Two parts of a hand bilge pump's drive are joined by a pin, and that pin is yours. From its middle outward: an eye 8 mm wide with a 6.1 mm bore, then on each side a fork prong from 4.1 to 8.3 mm with a 6.2 mm bore. The eye swings 40° on every stroke. The load is up to 680 N, square to the pin. It goes in from one side, and must never work its way out. The channel round the fork is 39 mm wide, and its floor comes within 9 mm of the pin's axis. The place is wet with salt water and can't be greased after assembly. One per pump, 20,000 pumps a year.

Salt water and no grease call for stainless 316. The bores set the diameter at 6 mm. In double shear the load gives 680/(2 x 28.3) = 12 MPa, so strength is no issue.

I turn it from 6 mm bright bar and hold it with an E-clip at each end. A headed pin would need bigger bar and more turning. The clips are standard DIN 6799 for a 5 mm groove, and at 11 mm across they clear the floor.

The grooves start 8.5 mm from the middle, which leaves 0.2 mm beside each prong so that the fork isn't pinched. Beyond each groove 2 mm of pin backs the clip, for a length of 22.4 mm. Both ends have a 0.5 mm chamfer to lead through the three bores.

CAD program (FreeCAD, mm):

```python
"""Pivot pin."""

import FreeCAD as App
import Part
from FreeCAD import Vector

PIVOT_D = 6
PLAY = 0.2
FORK_HALF = 8.3
PIVOT_CLIP = (5, 11, 0.7)
PIN_END, PIN_CHAMFER = 2, 0.5
PIVOT_GRIP = FORK_HALF + PLAY

d = PIVOT_D
grip = PIVOT_GRIP
clip = PIVOT_CLIP

end = grip + clip[2] + PIN_END
groove = Part.makeCylinder(d, clip[2] + 0.05, Vector(0, 0, grip)).cut(
    Part.makeCylinder(clip[0] / 2, clip[2] + 0.05, Vector(0, 0, grip))
)
pin = Part.makeCylinder(d / 2, 2 * end, Vector(0, 0, -end))
rims = [e for e in pin.Edges if isinstance(e.Curve, Part.Circle)]
pin = pin.makeChamfer(PIN_CHAMFER, rims)
pin = pin.cut(groove)
pin = pin.cut(groove.mirror(Vector(0, 0, 0), Vector(0, 0, 1)))

result = pin
Part.show(result)
```
